- Holds a recessed steel well with four power outlets in the side wall of an outdoor generator, and covers the gap round it.
- Datum: the well's centre, on the wall's outer face.
- The well is a box of 2 mm sheet, 158 x 644 mm outside, open to the front. Its rim ends level with the wall's face and is joined to this part.
- The wall's opening is 164 x 650 mm.
- M5 nuts sit in the wall at 97 mm to each side, at heights of ±112.5 and ±337.5 mm.
- Room on the wall: 365 mm up, 400 down, 250 to each side.
- About 25 kg of outlets and boxes hangs some 200 mm behind the wall.
- Rain, sun and knocks from plugs. 120 a year.

A flat rim is enough: it lies on the wall, closes the 3 mm gap round the well and takes the screws. The hanging weight pulls with 25 × 9.81 × 0.2 = 49 N m. Over the 675 mm between top and bottom screws that is only 73 N, so 2 mm DC01 will do, and it matches the well's sheet for welding.

The inner opening is 154 x 640 mm, level with the well's inside, so no edge catches a plug. The outside is 222 x 700 mm. That laps the wall by 29 mm at the sides and puts the screws near the middle of the lap.

Eight 6 mm holes give the M5 screws play for the weld's distortion. The outer corners have an 8 mm radius, for hands and for the powder coat. Laser cutting does it all, with no folds.

CAD program (build123d, mm):

```python
"""Socket frame."""

import math
from build123d import *

T = 2
WELL_W = 158
WELL_H = 644
FRAME_W = 222
FRAME_H = 700
FRAME_HOLES = [(u, v * 225) for u in (-97, 97) for v in (-1.5, -0.5, 0.5, 1.5)]
CUT = Mode.SUBTRACT
WAY = {"x": Vector(1, 0, 0), "y": Vector(0, 1, 0), "z": Vector(0, 0, 1)}
X, Y, Z = WAY.values()


def rounded(points, radii, closed):
    """The lines and arcs through corners with these radii."""
    corners = []
    for k, (p, r) in enumerate(zip(points, radii)):
        if r:
            a, b = (points[k - 1] - p).normalized(), (points[(k + 1) % len(points)] - p).normalized()
            half = math.radians(a.get_angle(b)) / 2
            corners.append([p + a * (r / math.tan(half)), p + (a + b).normalized() * (r / math.sin(half) - r), p + b * (r / math.tan(half))])
        else:
            corners.append([p])
    edges = []
    for corner, following in zip(corners, corners[1:] + corners[:closed]):
        if len(corner) == 3:
            edges.append(Edge.make_three_point_arc(*corner))
        if (following[0] - corner[-1]).length > 1e-6:
            edges.append(Edge.make_line(corner[-1], following[0]))
    return Wire(edges)


def outline(corners):
    """A sketch inside corners (u, v) or (u, v, radius)."""
    return Face(rounded([Vector(c[:2]) for c in corners], [c[2] if len(c) > 2 else 0 for c in corners], True))


def rect(u0, u1, v0, v1, r=0):
    return outline([(u0, v0, r), (u1, v0, r), (u1, v1, r), (u0, v1, r)])


def pad(w, h, r=0, at=(0, 0)):
    return rect(at[0] - w / 2, at[0] + w / 2, at[1] - h / 2, at[1] + h / 2, r)


def disc(d, at=(0, 0), bore=0):
    return Pos(*at) * Face(Wire.make_circle(d / 2), [Wire.make_circle(bore / 2)] if bore else [])


def prism(sketch, axis, start, end, mode=Mode.ADD, at=Location()):
    """Extrudes a sketch, or several, along an axis. Their u, v are y, z along x; x, z along y; x, y along z."""
    plane = {"x": Plane.YZ.offset(start), "y": Plane.XZ.offset(-start), "z": Plane.XY.offset(start)}[axis]
    faces = [at * plane.location * face for face in (sketch if isinstance(sketch, list) else [sketch])]
    extrude(faces, end - start, dir=way_of(at, WAY[axis]), mode=mode)


def holes(d, places, axis, start, end, at=Location()):
    prism([disc(d, place) for place in places], axis, start, end, CUT, at)


def way_of(place, way=Z):
    return (place * Pos(way)).position - place.position


with BuildPart() as frame:
    prism(pad(FRAME_W, FRAME_H, 8), "z", 0, T)
    prism(pad(WELL_W - 2 * T, WELL_H - 2 * T, 2), "z", 0, T, CUT)
    holes(6, FRAME_HOLES, "z", 0, T)

result = frame.part
```
